In a pool cleaner, a soft silicone neck is pushed over a 29 mm plastic tube, and this piece keeps the two together when the owner pulls the tube by hand with about 20 N. The neck has a groove 34 mm in diameter, from 147 to 152 mm up the tube's axis from the foot's centre, with 2.5 mm of rubber under it, and the tube's barb, 0.35 mm proud, must pass through on assembly and end up just below at 145 to 146. The piece goes on from the upper end over a soft 36.8 mm bead; the housing round it has a 43.3 mm bore, and water must flow past on the outside. It lives in chlorinated water, and 30,000 are wanted a year.

The clamp has to be tight at rest but still let the barb through. A closed ring does this with one number, its bore.

At 33.8 mm the bore squeezes the 2.5 mm of rubber by 0.1 mm, or 4%. While the barb passes, that rises to 0.45 mm, or 18%, which a hand can manage on wet rubber. Afterwards the barb sits below the ring and has to squeeze the rubber again to get out.

The ring is moulded in ASA, which stands pool water and is far stiffer than the rubber. It fills the 5 mm groove. The lower inner edge goes over the bead first, so it has a 0.4 mm chamfer. Acetal is stiff too and slides well on wet silicone, but free chlorine attacks it, and the squeezed rubber always keeps this ring in slight tension, so in time an acetal ring could crack. The mould is cut for ASA's shrinkage, about 0.5% against acetal's 2%.

The outside is 38 mm, which gives a 2 mm wall and leaves about 2.6 mm all round for the water. The plain section comes out of a two-plate mould, parted at the lower face.

The part in CadQuery (millimetres):

```python
"""Retaining ring, moulded in ASA: chlorine attacks acetal."""

import cadquery as cq

RETAINER_U = 147
RETAINER_L = 5
RETAINER_R = 19
RETAINER_BORE = 16.9  # it squeezes the neck by 4%, and by 18% while the tube's barb passes

ring = (
    cq.Workplane("XZ")
    .polyline([
        (RETAINER_BORE + 0.05, RETAINER_U),
        (RETAINER_R, RETAINER_U),
        (RETAINER_R - 0.1, RETAINER_U + RETAINER_L),
        (RETAINER_BORE, RETAINER_U + RETAINER_L),
    ])
    .close()
    .revolve(360, (0, 0), (0, 1))
    .faces("<Z")
    .edges(cq.selectors.RadiusNthSelector(0))
    .chamfer(0.4)
)

result = ring
```
